- One of two hoops that carry a 7 kg aircraft on its skids. Datum: middle of the hoop's crown, on its centre line.
- Two clamps under the belly grip an 11 mm round crown, their upper halves reaching from 42 to 62 mm either side.
- Skid centres: 242 mm out on each side, 243 mm down. Each skid carries a fitting with an 11.2 mm socket whose floor is 9 mm from the skid's centre. The socket is 17 deep and can turn about the skid to any lean.
- A brace to the other hoop is bonded on at 144 mm out, 35 mm down.
- A level touchdown at 1 m/s, shared by four feet, must leave no lasting bend.
- Weight counts: it flies.
- 100 a year.

Each foot must take a quarter of ½ × 7 × 1² = 3.5 J, or 0.9 J. A springy leg does that better than a stiff one, so I want high yield strength at low weight: drawn 7075-T6 tube, 11 x 1.

The crown stays straight for 62 mm each side, as far as the clamps reach. From there the foot's lever is 180 mm. The leg yields at 72 mm³ × 505 MPa / 180 = 200 N, when even a straight beam of that length has moved 14 mm. That stores 1.4 J. A drop test should confirm it, with the clamps and glued joints included.

Each side has two bends: 40° at 110 mm radius, then 36° at 280 mm. Both are ten tube diameters or more, which is gentle for a thin wall. The last 64 mm are straight, 14° off plumb, and enter the skid fitting.

CAD program (FreeCAD, mm):

```python
"""Arch."""

import math
import FreeCAD as App
import Part
from FreeCAD import Vector

AXIS_Z = 1062
FLANK = math.degrees(math.atan2(5, -4))  # heading of the straight flank in the hub's profile
HUB = [(94, -39, 0), (113, -33, 38), (124, -17, 70), (127, 0, 90), (116, 26, FLANK), (104, 41, FLANK), (96, 51, FLANK), (64, 76, 152), (0, 92, 180)]  # radius, height, heading
BELLY_Z = HUB[0][1]
ARCH_D = 11
TUBE_WALL = 1
ARCH_FLAT = 62
SKID_Z = 772
ARCH_BENDS = [(110, 40), (280, 36)]
CLAMP_H = 8
ARCH_Z = AXIS_Z + BELLY_Z - CLAMP_H
TEE_FLOOR = 9


def polar(length, angle):
    return length * math.cos(math.radians(angle)), length * math.sin(math.radians(angle))


def arch_point(angle, beyond=0):
    """Where the arch's centre line has turned down by an angle: out from the middle, and up from the crown."""
    x, z, turned = ARCH_FLAT, 0, 0
    for radius, sweep_angle in ARCH_BENDS:
        reached = min(turned + sweep_angle, angle)
        (c0, s0), (c1, s1) = polar(radius, turned), polar(radius, reached)
        x, z, turned = x + s1 - s0, z + c1 - c0, reached
    out, down = polar(beyond, angle)
    return x + out, z - down


LEG_ANGLE = sum(angle for _, angle in ARCH_BENDS)
ARCH_LEG = (ARCH_Z + arch_point(LEG_ANGLE)[1] - SKID_Z) / math.sin(math.radians(LEG_ANGLE)) - TEE_FLOOR

knee = ARCH_BENDS[0][1]
half = [*map(arch_point, (0, knee / 2, knee, (knee + LEG_ANGLE) / 2, LEG_ANGLE)), arch_point(LEG_ANGLE, ARCH_LEG)]
points = [Vector(-x, 0, z) for x, z in reversed(half)] + [Vector(x, 0, z) for x, z in half]
line = Part.Wire([
    Part.LineSegment(*points[0:2]).toShape(),
    Part.Arc(*points[1:4]).toShape(),
    Part.Arc(*points[3:6]).toShape(),
    Part.LineSegment(*points[5:7]).toShape(),
    Part.Arc(*points[6:9]).toShape(),
    Part.Arc(*points[8:11]).toShape(),
    Part.LineSegment(*points[10:12]).toShape(),
])


def rod(radius):
    profile = Part.Wire([Part.makeCircle(radius, points[0], points[1] - points[0])])
    return line.makePipeShell([profile], True, False)


arch = rod(ARCH_D / 2).cut(rod(ARCH_D / 2 - TUBE_WALL))

result = arch
Part.show(result)
```
